The deck of a 2 m sailing drone is bolted to the hull's flange over a soft gasket. Something must stop the bolts from crushing that gasket, all the way round.

- Flange outline, x from the stern: 2000 mm long and 520 wide, with sides of R1430 up to x = 560, straight to 1220, then R900 into 20° bow lines. Corner radii are 12 at the stern and 34 at the bow.
- 53 M4 bolts, 10 mm inside the edge: 24 evenly spaced along each side from x = 10 to 1920, four across the stern at 52 mm pitch, one at the bow. Each pulls about 750 N.
- Gasket: 4 mm closed-cell sponge, from 15.5 to 24 mm inside the edge. It seals at 55 to 70% of its thickness.
- Flange and deck are ASA.
- The outer edge sees sun and salt water.
- Yearly need: 8.

A hard spacer under the bolts turns the gasket's squeeze into a fixed size instead of a matter of bolt torque. At 2.5 mm thick it leaves the 4 mm sponge at 62%, the middle of its range.

The band follows the flange's edge and is 15 mm wide. That puts the whole bolt line on solid material, with 2.75 mm left inboard of each 4.5 mm hole, and stays 0.5 mm clear of the sponge.

ASA sheet stands the sun at the exposed edge, and grows with the flange and deck on either side. Flat and of one thickness, the piece is cut on a CNC router with all 53 holes in the same clamping, so holes and outline agree without a drilling jig. It isn't laser-cut: ASA melts into a raised lip along the cut, which would spoil the flat seat, and gives off hydrogen cyanide and styrene.

CAD program (build123d, mm):

```python
"""Deck land. Bonded on the hull's flange: the deck's bolts clamp it, and its thickness sets the gasket's squeeze."""

import math
from build123d import *

LENGTH, HALF_BEAM = 2000, 260
QUARTER_X, QUARTER_R = 560, 1430  # the arc from the transom to the parallel body
SHOULDER_X, SHOULDER_R, ENTRY = 1220, 900, 20  # the arc from the parallel body to the straight bow lines, and their angle
STERN_CORNER_R, BOW_CORNER_R = 12, 34
LAND_T = 2.5
LAND_W = 15
BOLT_INSET, SIDE_BOLTS, TRANSOM_BOLTS, TRANSOM_BOLT_PITCH = 10, 24, 4, 52
CLEAR = {3: 3.4, 4: 4.5, 5: 5.5, 8: 8.5, 10: 11, 12: 12.5, 20: 20.5}  # clearance holes
SIDES = (1, -1)  # port, starboard


def sind(angle):
    return math.sin(math.radians(angle))


def cosd(angle):
    return math.cos(math.radians(angle))


def tand(angle):
    return math.tan(math.radians(angle))


def half_breadth(x, inset=0):
    """Half the boat's width at x, on a line that runs inset inside the flange's edge."""
    if x < QUARTER_X:
        return HALF_BEAM - QUARTER_R + math.sqrt((QUARTER_R - inset) ** 2 - (QUARTER_X - x) ** 2)
    run, radius = max(x - SHOULDER_X, 0), SHOULDER_R - inset
    if run < radius * sind(ENTRY):
        return HALF_BEAM - SHOULDER_R + math.sqrt(radius ** 2 - run ** 2)
    return HALF_BEAM - SHOULDER_R + radius * cosd(ENTRY) - (run - radius * sind(ENTRY)) * tand(ENTRY)


def side_line(inset, aft, fore):
    knee = SHOULDER_X + (SHOULDER_R - inset) * sind(ENTRY)
    a, b, c, d, e = [(x, half_breadth(x, inset)) for x in (aft, QUARTER_X, SHOULDER_X, knee, fore)]
    with BuildLine() as side:
        RadiusArc(a, b, QUARTER_R - inset)
        Line(b, c)
        RadiusArc(c, d, SHOULDER_R - inset)
        Line(d, e)
    return side.wire()


def plan(inset=0, aft=0, fore=LENGTH, corners=(STERN_CORNER_R, BOW_CORNER_R)):
    """The boat's outline from above."""
    with BuildSketch() as outline:
        with BuildLine():
            add(side_line(inset, aft, fore))
            mirror(about=Plane.XZ)
            for x in (aft, fore):
                Line((x, half_breadth(x, inset)), (x, -half_breadth(x, inset)))
        make_face()
        for end, radius in zip((0, -1), corners):
            fillet(outline.vertices().group_by(Axis.X)[end], radius)
    face = outline.face()
    return face if face.normal_at().Z > 0 else -face


def flange_bolts():
    side = side_line(BOLT_INSET, BOLT_INSET, LENGTH - 80)
    port = [side @ (k / (SIDE_BOLTS - 1)) for k in range(SIDE_BOLTS)]
    transom = [(BOLT_INSET, (k - (TRANSOM_BOLTS - 1) / 2) * TRANSOM_BOLT_PITCH) for k in range(TRANSOM_BOLTS)]
    return [*((p.X, s * p.Y) for s in SIDES for p in port), *transom, (LENGTH - BOLT_INSET, 0)]


def flange_line(inset):
    """The outline that runs inset inside the flange's edge."""
    return plan(inset, inset, LENGTH - inset, [max(radius - inset, 4) for radius in (STERN_CORNER_R, BOW_CORNER_R)])


with BuildPart() as land:
    with BuildSketch():
        add(plan())
        add(flange_line(LAND_W), mode=Mode.SUBTRACT)
        with Locations(*flange_bolts()):
            Circle(CLEAR[4] / 2, mode=Mode.SUBTRACT)
    extrude(amount=LAND_T)

result = land.part
```
